On a leg press, two sloping tubes carry the seat and the lower end of the sled's rails. Each stands on a side tube of the base and leans back over it. We need a support that shortens the overhang.

- Base tube: top face level, 45 mm wide.
- Sloping tube: 45 mm wide, directly above. Its underside rises rearward at 45° from the line where it meets the base tube. Take that line as the datum.
- The base tube runs on for 107 mm behind the datum; a rubber end shoe covers the last 40 mm.
- Load: up to 3 kN downward on each side, acting about 127 mm behind the datum.
- Both neighbours are welded steel, powder coated afterwards; damp garages.
- 1,000 a year.

The gap to fill is a wedge, so a short piece of box tube with one end cut at 45° does it. It is 60 × 45 × 2 in S355, sawn, welded in and powder coated with the frame. The 45 mm side matches both neighbours.

The prop stands from 3.5 to 63.5 mm behind the datum and is as high as the gap at each point: 3.5 mm at the front edge and 63.5 at the rear. That moves the last point of support back by 63.5 mm and halves the overhang, from 127 to about 63 mm.

Strength is no issue: even if the rear wall alone acts as the fulcrum, it takes 3,000 × 127 / 63.5 = 6 kN over 90 mm², or 67 MPa. The 2 mm wall is there to weld to. One square cut and one 45° cut are all the work, with no holes and no bending.

The 3.5 mm between the datum and the front wall leaves a slot 45 mm long that neither torch nor powder reaches; open at both sides, it would rust in a damp garage. So the side welds run on 3.5 mm past the front wall, to the datum, and close both ends of the slot before coating. Between the flats of the tubes the slot is at most 3.5 mm high, which a MIG bead fills. The model below is the tube as sawn, without welds.

The part in CadQuery (millimetres):

```python
"""Seat prop.

The origin is the middle of its foot, on top of the base tube and 33.5 mm behind the datum; x runs rearward, z up.
PROP_Y, SLOPE_Y and the y of slope_z are measured rearward from the front of the base, and heights from the floor.
Welds are not drawn: those along the sides run on 3.5 mm past the front wall, to the datum, and close the slot there.
"""

from math import cos, radians, tan
import cadquery as cq

SIDE, BROAD, WALL = 45, 75, 2
PROP = (60, SIDE, WALL)
SHOE_WALL = 5
BASE_TOP = SHOE_WALL + SIDE
PROP_Y = 577
SLOPE, SLOPE_Y, SLOPE_Z = 45, 670, 221
SEAT_N = 6


def slope_z(y, n):
    """Height at y of the plane that lies n above the rails."""
    return SLOPE_Z + (y - SLOPE_Y) * tan(radians(SLOPE)) + n / cos(radians(SLOPE))


length = slope_z(PROP_Y, SEAT_N - BROAD / 2) - BASE_TOP
end = SLOPE

w, h, wall = PROP
bore = (
    cq.Workplane("XY")
    .rect(w - 2 * wall, h - 2 * wall)
    .extrude(length + w)
    .edges("|Z")
    .fillet(wall)
)
tube = (
    cq.Workplane("XY")
    .rect(w, h)
    .extrude(length + w)
    .edges("|Z")
    .fillet(2 * wall)
    .cut(bore)
)

rise = 2 * w * tan(radians(end))
mitre = (
    cq.Workplane("XZ")
    .polyline([(-2 * w, length - rise), (2 * w, length + rise), (-2 * w, length + rise)])
    .close()
    .extrude(h, both=True)
)

result = tube.cut(mitre)
```
